- Keeps a soft lithium-polymer pack in place on a racing robot's main board.
- Pack: 25.5 mm wide, 46 mm long, 19 mm high, 42 g. Datum: middle of its near end, at board level.
- The pouch must not touch the board, which carries solder joints and screws.
- Board: 2.2 mm holes in two pairs, each pair 14 mm apart, at 3.3 mm before the pack's near end and 49.3 mm beyond it. M2 screws reach 6.4 mm above the board.
- A strap, 19 mm wide and 0.8 mm thick, runs round pack and holder. It passes through a board window 28.5 mm wide, centred 27.5 mm from the near end.
- Motor clamps stand 23.5 mm to one side of the pack's middle.
- Load: braking and cornering near 7 m/s², about 0.3 N, and knocks.
- The pack is swapped between runs.
- 5 a year.

With a strap to hold the pack down, the holder has only to locate it and protect the pouch. One PETG print does both, built as it stands with no overhangs.

A 1.2 mm floor lifts the pack off the board. Under the strap it is 24.5 mm wide, 1 mm less than the pack, so the strap can lie close against the pack's sides and still pass under the floor.

At the near end a 16 mm high wall has cheeks 11 mm long, which stop the pack from swinging sideways. They are 1.6 mm thick and stay well clear of the motor clamps. The far end needs only a 10 mm stop, 20 mm wide, so the pack lifts out over it.

Both ends are 5.6 mm thick because the screws go into them from below. Their 1.7 mm holes are 8 mm deep, enough for 6.4 mm of screw. The pack has 0.3 mm play at the far end and at each cheek.

The model, in FreeCAD:

```python
"""Battery holder. A floor with a cheeked wall at the pack's near end and a low stop at its far end."""

import FreeCAD as App
import Part
from FreeCAD import Vector

PITCH = 2.54
SCREW_PILOT_D = 1.7
LEAD_IN = 0.4
CELLS = 3
CELL_T = 8.5
BATTERY_Y = (-17, 29)
BATTERY_W, BATTERY_L = CELLS * CELL_T, BATTERY_Y[1] - BATTERY_Y[0]
FLOOR_W, FLOOR_T = BATTERY_W - 1, 1.2  # the holder's floor
HOLDER_H, HOLDER_END_T, HOLDER_CHEEK_T, HOLDER_CHEEK_L, HOLDER_R = 16, 5.6, 1.6, 11, 5
HOLDER_PLAY, HOLDER_SCREW_PITCH, HOLDER_SCREW_SET, HOLDER_PILOT_DEPTH = 0.3, 14, 3.3, 8
STOP_W, STOP_H, STOP_R = 20, 10, 2  # the holder's far end


def row(count, pitch=PITCH):
    return [(k - (count - 1) / 2) * pitch for k in range(count)]


def block(width, length, height, y=0):
    """A box on the ground, centred in x, that starts at y."""
    return Part.makeBox(width, length, height, Vector(-width / 2, y, 0))


def upright_edges(shape, y):
    return [e for e in shape.Edges
            if abs(e.CenterOfMass.y - y) < 0.01
            and abs(e.Vertexes[0].Z - e.Vertexes[-1].Z) > 0.01]


def edges_at_height(shape, z):
    return [e for e in shape.Edges if abs(e.CenterOfMass.z - z) < 0.01]


HOLDER_PILOTS = [(x, y) for y in (-HOLDER_SCREW_SET, BATTERY_L + HOLDER_SCREW_SET) for x in row(2, HOLDER_SCREW_PITCH)]

inside = BATTERY_W + 2 * HOLDER_PLAY

holder = block(inside + 2 * HOLDER_CHEEK_T, HOLDER_END_T + HOLDER_CHEEK_L, HOLDER_H, -HOLDER_END_T)
holder = holder.makeFillet(HOLDER_R, upright_edges(holder, -HOLDER_END_T))
holder = holder.cut(block(inside, HOLDER_CHEEK_L, HOLDER_H))
holder = holder.makeChamfer(LEAD_IN, edges_at_height(holder, HOLDER_H))

stop = block(STOP_W, HOLDER_END_T, STOP_H, BATTERY_L + HOLDER_PLAY)
stop = stop.makeFillet(STOP_R, upright_edges(stop, BATTERY_L + HOLDER_PLAY + HOLDER_END_T))
stop = stop.makeChamfer(LEAD_IN, edges_at_height(stop, STOP_H))

floor = block(inside, HOLDER_CHEEK_L, FLOOR_T).fuse(block(FLOOR_W, BATTERY_L + HOLDER_PLAY, FLOOR_T))
holder = holder.multiFuse([stop, floor]).removeSplitter()

for x, y in HOLDER_PILOTS:
    holder = holder.cut(Part.makeCylinder(SCREW_PILOT_D / 2, HOLDER_PILOT_DEPTH, Vector(x, y, 0)))

result = holder
Part.show(result)
```
